Behind a drilling head, this gear takes the handwheel's turning to an idler that moves the head along its arm, and it also supports the rear end of the handwheel's shaft. The idler has 39 teeth of module 2 and 20 degrees, 10 mm wide, with a profile shift of -0.4, at a centre distance of 51 mm. In mm forward from the gear's rear face, needle rollers for a 20 mm journal lie from 11 to 21, in a housing that is open to 32 diameter behind them and 24 in front; the shaft enters with 9.98 diameter up to 29.5, where it has a shoulder, and has a 4 mm cross hole at 25. Moving the head takes 320 N at the rack, the shaft passes an estimated 4.6 N m with the gears' friction, and the yearly number is 200.

Gear and bearing journal are one piece here, because the rollers need a hard 20 mm surface right beside the teeth.

The centre distance leaves 51 - 39 = 12 teeth. Cut plainly, 12 teeth would be undercut at the root, so they get a profile shift of +0.4. The idler's -0.4 balances it, and the distance stays at 51 mm. The shift also brings the root circle to 20.6 mm, just above the journal, so the hob runs out over the hub without touching it.

The hub reaches 29.5 mm, to the shaft's shoulder. Its 4 mm cross hole lies 2 mm beyond the rollers, where a pin no longer than the hub's diameter turns freely in the housing. At 4.6 N m that pin sees 460 N a side, or 37 MPa.

I turn and hob the gear from 16MnCr5 and case-harden it, for the rollers as much as for the teeth. Hub and bore are then ground.

CAD program (FreeCAD, mm):

```python
"""Traverse pinion. Its hub is the traverse shaft's rear journal."""

import FreeCAD as App
import Part
from FreeCAD import Vector
from math import acos, cos, degrees, pi, radians, sin, sqrt, tan

X, Z = Vector(1, 0, 0), Vector(0, 0, 1)
JOURNAL_PLAY = 0.01  # h6, under needle rollers
ROOT_R = 0.8  # at the shoulders of hardened pieces
MODULE, PRESSURE_ANGLE, BACKLASH = 2, 20, 0.15  # gears and racks
PINION_NEEDLES = (20, 26, 10)
PINION_TEETH = 12
PINION_SHIFT = 0.4
GEAR_W = 10
PINION_BORE = 10
PINION_L = 29.5
PINION_PIN_D = 4
PINION_PIN_Z = 25


def polar(r, angle):
    return Vector(r * cos(radians(angle)), r * sin(radians(angle)), 0)


def gear_outline(teeth, shift=0, module=MODULE):
    """Involute teeth, one of them centred on +x."""
    pitch_r = module * teeth / 2
    pressure = radians(PRESSURE_ANGLE)
    base_r, tip_r, root_r = pitch_r * cos(pressure), pitch_r + module * (1 + shift), pitch_r - module * (1.25 - shift)
    half = pi / 2 / teeth + (shift * module * tan(pressure) - BACKLASH / 2) / pitch_r + tan(pressure) - pressure
    start_r = max(base_r, root_r)
    radii = [start_r + (tip_r - start_r) * (k / 4) ** 1.5 for k in range(5)]
    flank = [(r, degrees(half - tan(acos(base_r / r)) + acos(base_r / r))) for r in radii]
    step, foot = 360 / teeth, flank[0][1]

    def tooth_side(side):
        """The edges of one side, from root to tip."""
        spline = Part.BSplineCurve()
        spline.interpolate([polar(r, side * a) for r, a in flank])
        edges = [spline.toShape()]
        if root_r < start_r:
            edges = [Part.makeLine(polar(root_r, side * foot), polar(start_r, side * foot))] + edges
        return edges

    tip = Part.Arc(*[polar(tip_r, side * flank[-1][1]) for side in (-1, 0, 1)]).toShape()
    root = Part.Arc(*[polar(root_r, a) for a in (foot, step / 2, step - foot)]).toShape()
    tooth = tooth_side(-1) + [tip] + tooth_side(1)[::-1] + [root]
    return Part.Face(Part.Wire([edge.rotated(Vector(), Z, k * step) for k in range(teeth) for edge in tooth]))


def hobbed(blank, teeth, shift, z0, z1, module=MODULE):
    """Cuts the teeth into a turned blank."""
    gear = gear_outline(teeth, shift, module).extrude(Z * (z1 - z0))
    gaps = Part.makeCylinder(module * teeth, z1 - z0).cut(gear)
    return blank.cut(gaps.translated(Z * z0))


tip_r, hub_r = MODULE * (PINION_TEETH / 2 + 1 + PINION_SHIFT), (PINION_NEEDLES[0] - JOURNAL_PLAY) / 2
blank_r = tip_r + 1  # for a clean cut in the program, which trims it to tip_r; the real blank is turned to tip_r before hobbing

# Half section of the blank, with the root fillet at the shoulder
sides = Part.makePolygon([
    Vector(hub_r, 0, GEAR_W + ROOT_R),
    Vector(hub_r, 0, PINION_L - 1),
    Vector(hub_r - 1, 0, PINION_L),
    Vector(0, 0, PINION_L),
    Vector(0, 0, 0),
    Vector(blank_r, 0, 0),
    Vector(blank_r, 0, GEAR_W),
    Vector(hub_r + ROOT_R, 0, GEAR_W),
])
sag = ROOT_R * (1 - sqrt(0.5))
root = Part.Arc(
    Vector(hub_r + ROOT_R, 0, GEAR_W),
    Vector(hub_r + sag, 0, GEAR_W + sag),
    Vector(hub_r, 0, GEAR_W + ROOT_R),
).toShape()
pinion = Part.Face(Part.Wire(sides.Edges + [root])).revolve(Vector(), Z, 360)

pinion = hobbed(pinion, PINION_TEETH, PINION_SHIFT, 0, GEAR_W + 1)
pinion = pinion.cut(Part.makeCylinder(PINION_BORE / 2, PINION_L + 2, Vector(0, 0, -1)))
pinion = pinion.cut(Part.makeCylinder(PINION_PIN_D / 2, 2 * tip_r, Vector(-tip_r, 0, PINION_PIN_Z), X))

result = pinion
Part.show(result)
```
